Job: hold the inboard bearing of a drive wheel under the rail of a solar cleaning robot. 600 a year, outdoors.

Datum is the wheel's axis, and along it the face on which the bearing housing sits.

- Housing: Ø41.9 pilot, 3 mm long, and two M6 screws 29 mm above and below the axis.
- The wheel's face is 6.5 mm from the datum face, on the side away from the housing. At the robot's middle wheels the axle floats, which can bring it 2.5 mm nearer. Inside Ø96 the hub is recessed by 31.5 mm, which leaves room for the heads of the housing's screws.
- Rail: inner face 34 mm outboard of the axis. Two M6 bolts cross it 34 mm beyond the datum face, 102.5 and 135.5 mm above the axis.
- A rotating brush sweeps up to 45 mm inboard of the axis.
- Leads pass through 115 to 132 mm above the axis, no further outboard than the axis itself.
- The glass is 62.5 mm below the axis; stay 15 mm clear of it.
- Bearing load: 200 N in any direction across the axis.

The bearing hangs more than 100 mm under its bolts, so a flat plate would flex along the axle. I fold a U from 3 mm 5052, 68 mm wide, with 51 mm deep sides that point away from the wheel. The web then leaves 3.5 mm to the tyre, or 1 mm where a middle wheel has floated all the way over, and the outer flange lies flat on the rail for the two bolts. The inner flange stays 11 mm clear of the brush.

Above the bearing, the inner part is cut away to 3 mm outboard of the axis. That opens the path for the leads and leaves a neck 31 mm wide on the rail side.

Below, both flanges end 10.5 mm under the axis. The web tapers to a tongue just large enough for the lower screw and stops 22 mm over the glass.

The Ø42 seat is bored after folding, because it sets the axle's line. The rest is laser-cut, tumbled and powder coated. The seat is masked for this: a coat of 0.06 mm would take 0.12 mm off its diameter, and the pilot has less than 0.1 mm of play.

The model, in FreeCAD:

```python
"""Left channel.

The origin is the robot's, not the wheel's: the wheel's axis runs along Y at x = -138, z = 58.5, and the housing sits on the face at y = 104.
Outboard is -X, Y runs along the robot's beam and away from the wheel, and Z is up from the glass. The channel is drawn on +X and mirrored.
"""

import FreeCAD as App
import Part
from FreeCAD import Vector

SIDES = (-1, 1)
THIN = 1.5
SHEET = 2
STOUT = 3
BEND_R = {THIN: 2, SHEET: 2, STOUT: 4}
CLEAR = {3: 3.4, 4: 4.5, 5: 5.5, 6: 6.6, 8: 9, 10: 10.5, 12: 12.5, 16: 16.5, 22: 22.5}
RAIL_W = 25
RAIL_H = 55
RAIL_OUT, RAIL_TOP = 197, 205
RAIL_IN = RAIL_OUT - RAIL_W
RAIL_Z = RAIL_TOP - RAIL_H / 2
BOLT_ROWS = (RAIL_Z - 16.5, RAIL_Z + 16.5)
BOLT_COLUMNS = (22, 51, 138)
WHEEL_D = 125
GLASS_Z = -4  # height of the glass, on which the wheel stands
AXLE_X = 138
AXLE_Z = GLASS_Z + WHEEL_D / 2
CHANNEL_Y = 104
CHANNEL_IN, CHANNEL_LOW, CHANNEL_SHOULDER, CHANNEL_NECK, CHANNEL_FLANGE = 104, 18, 120, 141, 48
CHANNEL_HEEL, TONGUE_ROOT, TONGUE_TIP = 48, 52, 28
SPIGOT_D = 42
HOUSING_BOLT = 29


def bent_block(inset, radius):
    """The channel's envelope, moved in by inset at the web and flanges and rounded at the bends."""
    y = CHANNEL_Y - STOUT + inset
    height = RAIL_TOP - CHANNEL_LOW
    block = Part.makeBox(RAIL_IN - CHANNEL_IN - 2 * inset, CHANNEL_Y + CHANNEL_FLANGE - y, height,
                         Vector(CHANNEL_IN + inset, y, CHANNEL_LOW))
    bends = [e for e in block.Edges
             if abs(e.CenterOfMass.y - y) < 1e-6 and abs(e.CenterOfMass.z - CHANNEL_LOW - height / 2) < 1e-6]
    return block.makeFillet(radius, bends)


def make_right_channel():
    """Carries a wheel's inner bearing; the notch lets the leads pass, and the flanges end under the axle."""
    web, edge = CHANNEL_Y - STOUT, CHANNEL_Y + CHANNEL_FLANGE
    depth = edge - web
    along_y = Vector(0, 1, 0)
    channel = bent_block(0, BEND_R[STOUT] + STOUT).cut(bent_block(STOUT, BEND_R[STOUT]))

    notch = Part.makeBox(CHANNEL_NECK - CHANNEL_IN, depth, RAIL_TOP - CHANNEL_SHOULDER,
                         Vector(CHANNEL_IN, web, CHANNEL_SHOULDER))
    corner = [e for e in notch.Edges
              if abs(e.CenterOfMass.x - CHANNEL_NECK) < 1e-6 and abs(e.CenterOfMass.z - CHANNEL_SHOULDER) < 1e-6]
    cuts = [notch.makeFillet(14, corner)]

    for s in SIDES:
        flange = AXLE_X + s * (RAIL_IN - AXLE_X)
        points = [(flange, CHANNEL_LOW), (flange, CHANNEL_HEEL),
                  (AXLE_X + s * TONGUE_ROOT / 2, CHANNEL_HEEL), (AXLE_X + s * TONGUE_TIP / 2, CHANNEL_LOW)]
        profile = Part.makePolygon([Vector(x, web, z) for x, z in points + points[:1]])
        cuts.append(Part.Face(profile).extrude(along_y * depth))

    cuts.append(Part.makeCylinder(SPIGOT_D / 2, depth, Vector(AXLE_X, web, AXLE_Z), along_y))
    for s in SIDES:
        cuts.append(Part.makeCylinder(CLEAR[6] / 2, depth, Vector(AXLE_X, web, AXLE_Z + s * HOUSING_BOLT), along_y))
    for z in BOLT_ROWS:
        cuts.append(Part.makeCylinder(CLEAR[6] / 2, STOUT, Vector(RAIL_IN - STOUT, BOLT_COLUMNS[2], z), Vector(1, 0, 0)))

    for tool in cuts:
        channel = channel.cut(tool)
    return channel.removeSplitter()


result = make_right_channel().mirror(Vector(0, 0, 0), Vector(1, 0, 0))
Part.show(result)
```
